This is the face that a welding torch bolts to, at the end of a robot's wrist. It turns with the hollow output shaft. Distances run forward from the front face of the shaft's outer bearing.

- Shaft: 60 mm across, ending at 2.3 mm, with eight M3 threads on 55 mm, the first at 22.5°, and a 3 mm pin at 27.5 mm radius, 0°. This part must also clamp the bearing's inner ring, 60 mm bore and about 65 outside.
- Lip seal for a 70 mm shaft: 4.5 to 10.5 mm.
- Fixed retainer, 102 mm across: ends at 11 mm, with a 4 mm slot at 90° that marks the twist's zero.
- Torch mount: seats at 18 mm, with a 62 mm spigot 4 mm long, six M4 screws on 76 mm, the first at 0°, and a 4 mm pin at 38 mm radius, 30°.

A cable needs 50 mm clear. The tool weighs 3 kg; twist torque peaks at 12 N m. Spatter reaches it. 2,000 a year.

Seal, bearing and torch all meet here within 18 mm, so one turned ring serves them all. A lip would soon groove aluminium, so it is 42CrMo4 from hollow bar, blackened.

The rear sleeve is 70 mm across and is the seal's track; its end presses on the bearing's inner ring. A 60 mm recess, 3 mm deep, centres it on the shaft. The shaft ends 0.7 mm short of the recess's floor, so the eight M3 screws pull on the bearing and never bottom out.

With a 0.3 mm chamfer only, the sleeve's rear edge could cut or fold the seal's lip as the sleeve goes in. So that end has a lead-in, from 66 mm across to 70 mm over a length of 4 mm. It still covers the bearing's inner ring, and ends 0.5 mm short of the seal.

The M3 screws' heads lie on a 6 mm web inside a 62 mm bore, 9 mm deep. The torch's spigot takes the first 4 mm of that bore, which leaves 2 mm above the heads. But standard ISO4762 heads, 5.5 mm across, leave only 55 - 5.5 = 49.5 mm between them, 0.5 mm less than the cable needs: so they are turned down to 4.9 mm, which leaves 50.1 mm. Each head still has a seat 0.75 mm wide round its 3.4 mm hole, narrowing to 0.5 mm on the cable's side, where the web's edge has a 0.3 mm chamfer. In front, a flange of 84 mm and 6 mm thickness carries the six M4 threads, right through. It starts 1 mm ahead of the fixed retainer, and a 4 mm notch in its rim lines up with the retainer's slot at zero. At peak each M4 screw carries 12 / (6 × 0.038) = 53 N sideways.

CAD program (CadQuery, mm):

```python
"""Tool flange. z runs forward; the front face of the shaft's outer bearing lies at z = 182."""

import math
import cadquery as cq

FLANGE_OUT = 200
PLAY = 0.02  # added to the recess, so that it slides onto the shaft
CLEARANCE = {3: 3.4}


def polar(radius, angle):
    return radius * math.cos(math.radians(angle)), radius * math.sin(math.radians(angle))


PASSAGE = 50  # for the torch cable, through roll and twist axis
FLANGE_SCREWS = 3  # their heads are turned down to 4.9 across, to leave the passage clear
TOOL_SCREWS = 4
FLANGE_DOWEL, TOOL_DOWEL, TWIST_HOME = (3, (27.5, 0)), (4, polar(38, 30)), 4
SEAL_LEAD_IN = (4, 4)  # spares the seal's lip as the sleeve goes in
CHAMFER = 0.3

recess = (60 + PLAY) / 2
passage = PASSAGE / 2

# The points (r, z) along the outside, then back along the bore
profile = [
    (35 - SEAL_LEAD_IN[0] / 2, 182),
    (35, 182 + SEAL_LEAD_IN[1]),
    (35, 194),
    (42 - CHAMFER, 194),
    (42, 194 + CHAMFER),
    (42, FLANGE_OUT - CHAMFER),
    (42 - CHAMFER, FLANGE_OUT),
    (31 + CHAMFER, FLANGE_OUT),
    (31, FLANGE_OUT - CHAMFER),
    (31, 191),
    (passage + CHAMFER, 191),
    (passage, 191 - CHAMFER),
    (passage, 185 + CHAMFER),
    (passage + CHAMFER, 185),
    (recess, 185),
    (recess, 182 + CHAMFER),
    (recess + CHAMFER, 182),
]
flange = cq.Workplane("XZ").polyline(profile).close().revolve(360, (0, 0, 0), (0, 1, 0))

inner_face = cq.Workplane("XY", origin=(0, 0, 191))
outer_face = cq.Workplane("XY", origin=(0, 0, FLANGE_OUT))

flange_holes = inner_face.polarArray(55 / 2, 22.5, 360, 8).circle(CLEARANCE[FLANGE_SCREWS] / 2).extrude(-6)
tool_taps = outer_face.polarArray(76 / 2, 0, 360, 6).circle(TOOL_SCREWS / 2).extrude(-6)
flange_dowel = inner_face.pushPoints([FLANGE_DOWEL[1]]).circle(FLANGE_DOWEL[0] / 2).extrude(-6)
tool_dowel = outer_face.pushPoints([TOOL_DOWEL[1]]).circle(TOOL_DOWEL[0] / 2).extrude(-6)
home_slot = outer_face.center(0, 43).slot2D(4 + TWIST_HOME, TWIST_HOME, 90).extrude(-6.5)

result = (
    flange
    .cut(flange_holes)
    .cut(tool_taps)
    .cut(flange_dowel)
    .cut(tool_dowel)
    .cut(home_slot)
)
```
